- Holds a flapping wing in its rocker, so that the wing points straight outward while the rocker rests 14 degrees back.
- Plan datum: the wing's root, with x outward along the wing and y across it.
- Rocker pivot: x -1.50, y -0.31. The space between the rocker's cheeks points 14 degrees toward +y. It is 0.55 mm wide, from 0.13 to 0.68 mm on the +y side of the pivot line. It begins 0.75 mm from the pivot, and the cheeks end at 1.55 mm.
- Height available between those cheeks: 0.5 mm.
- Wing tab: 0.25 mm thick, on y 0, from x 0.30 to 1.05 at its top edge, widening below. It needs 0.05 mm of setting room on each face.
- Load: 0.06 N at x 7.7, sideways, reversing at 330 Hz for 330,000 beats.
- 40 a year.

Two directions 14 degrees apart have to meet in one small piece, so it is cranked in plan and cut flat from sheet. The laser makes the angle as easily as a straight edge.

The shank fills the 0.55 mm between the cheeks and is 0.5 mm high. The wing's side load gives 0.06 × 9.2 = 0.55 N·mm at the pivot, and 0.55 / (0.5 × 0.55² / 6) = 22 MPa in the shank. The corner of the crank sees more, perhaps 60 MPa, at every beat. That calls for G10 glass laminate, which stands repeated bending.

A shoulder stops on the cheek's end and sets the depth. Outside it, two prongs run to x 1.3 and grip the tab on both faces. The one on the -y side is 0.25 mm wide; the other narrows from 0.45 mm at the slot's floor to 0.25 mm at its tip. Their slot is 0.35 mm wide, which leaves the 0.05 mm for glue.

The part in build123d (millimetres):

```python
"""Root fork. Its shank lies between the rocker's cheeks, and its shoulder on their ends. It is cranked, so that the wing in its slot points straight out at rest."""

import math
from build123d import *

PLATE = 0.16
PLY, ADHESIVE = 0.07, 0.012  # the sheet adhesive is tacked to a ply and cut with it
FRAME_WIDTH = 2.8
INSIDE = FRAME_WIDTH - 2 * PLATE
FLOAT = 0.05  # glue room on each face of the wing's tab
MAIN_COUPLER = 1.1
MAIN_FLEXURE = 1.5
MAIN_FILM = 0.075  # the main input film
PIVOT_FILM = 0.1  # the main ground film, stiff enough not to fold when the wing turns back
GUIDE_FILM = 0.025
MAIN_LAMINATE, PIVOT_LAMINATE, GUIDE_LAMINATE = (2 * (PLY + ADHESIVE) + film for film in (MAIN_FILM, PIVOT_FILM, GUIDE_FILM))
MAIN_REST = -0.19
MAIN_X = 13.3
MAIN_BLOCK = 0.55  # the space between the rocker's cheeks
MAIN_LEVER = MAIN_BLOCK + (MAIN_LAMINATE + PIVOT_LAMINATE) / 2  # 1.25 rad of stroke a mm
STROKE_Y = -INSIDE / 2 + PIVOT_LAMINATE / 2
CHEEK_REACH = 1.55
FORK, PRONG, PRONG_END = 0.5, 0.25, 1.3
WING_ROOT = 14.8
WING_Y = -0.8
HINGE_FILM = 0.025
SPAR_PLY = 0.1
WING_LAMINATE = 2 * (SPAR_PLY + ADHESIVE) + HINGE_FILM
ROOT_TAB_START = 0.3


def link_angles(lever, coupler, travel):
    """Degrees by which coupler and rocker turn when a straight transmission is pushed so far."""
    reach = math.hypot(travel - coupler, lever)
    rocker = math.atan2(travel - coupler, lever) + math.acos((reach**2 + lever**2 - coupler**2) / (2 * reach * lever))
    return math.degrees(math.asin(lever * (1 - math.cos(rocker)) / coupler)), math.degrees(rocker)


ROCKER_START = MAIN_FLEXURE / 2
MAIN_COUPLER_TILT, MAIN_ROCKER_TILT = link_angles(MAIN_LEVER, MAIN_COUPLER, MAIN_REST)

pivot, flank = Vector(MAIN_X - WING_ROOT, STROKE_Y - WING_Y), WING_LAMINATE / 2 + FLOAT + PRONG
near, far = PIVOT_LAMINATE / 2, PIVOT_LAMINATE / 2 + MAIN_BLOCK
shank = [(CHEEK_REACH, far), (ROCKER_START, far), (ROCKER_START, near), (CHEEK_REACH, near), (CHEEK_REACH, -near)]
with BuildPart() as part:
    with BuildSketch():
        Polygon(*(pivot + Vector(corner).rotate(Axis.Z, -MAIN_ROCKER_TILT) for corner in shank),
                (ROOT_TAB_START - PRONG, -flank), (PRONG_END, -flank), (PRONG_END, flank), align=None)
        with Locations((ROOT_TAB_START, 0)):
            Rectangle(PRONG_END, WING_LAMINATE + 2 * FLOAT, align=(Align.MIN, Align.CENTER), mode=Mode.SUBTRACT)
    extrude(amount=FORK)

result = part.part
```
